- Job: hold the two side plates of a welding positioner's frame at their distance, low down between the feet.
- Neighbours: the plates are steel, 5 mm thick. Their inner faces are parallel and 480 mm apart. Each has an 11 mm hole on the rod's axis.
- Fitting: the plates go on from both ends, and everything is tightened from outside.
- Load: about 25 kN of clamping force at each end. The frame's twist is taken by floor anchors and not by this part.
- Surroundings: indoor welding shop, spatter and dust.
- Quantity: 600 a year, two per machine.

The distance between the plates is the only size that matters, so this is a plain bar faced to 480 mm. Both ends then seat square on the plates.

I take 22 mm S235 round bar and turn only the ends. With a 0.5 mm chamfer, each end face bears on a ring from 11 to 21 mm, or 251 mm². At 25 kN that is 100 MPa, under half of the steel's yield.

Each end is tapped M10, 22 mm deep. An M10 × 20 screw passes 2 mm of washer and 5 mm of plate, so 13 mm of thread hold and the screw can't bottom. The core hole runs 4.5 mm deeper to give the tap room.

A tube would need threaded plugs welded in. The solid bar weighs 1.4 kg and needs no welding.

The part in OpenSCAD (millimetres):

```openscad
// Tie rod.

$fn = 96;

PITCH = 1.5;  // M10
SIDE_X = 240;
TIE_D = 22;
TIE_THREAD_L = 22;
CHAMFER = 0.5;
eps = 0.01;

function core_d(d, pitch) = d - pitch;

// Blind threads, with the core hole three pitches deeper.
module tap(d, pitch, depth) {
    translate([0, 0, -depth])
        cylinder(d = d, h = depth + eps);
    translate([0, 0, -depth - 3 * pitch])
        cylinder(d = core_d(d, pitch), h = depth + 3 * pitch);
}

module rod() {
    hull() {
        cylinder(d = TIE_D, h = 2 * (SIDE_X - CHAMFER), center = true);
        cylinder(d = TIE_D - 2 * CHAMFER, h = 2 * SIDE_X, center = true);
    }
}

difference() {
    rod();
    for (end = [0, 1])
        mirror([0, 0, end])
            translate([0, 0, SIDE_X])
                tap(10, PITCH, TIE_THREAD_L);
}
```
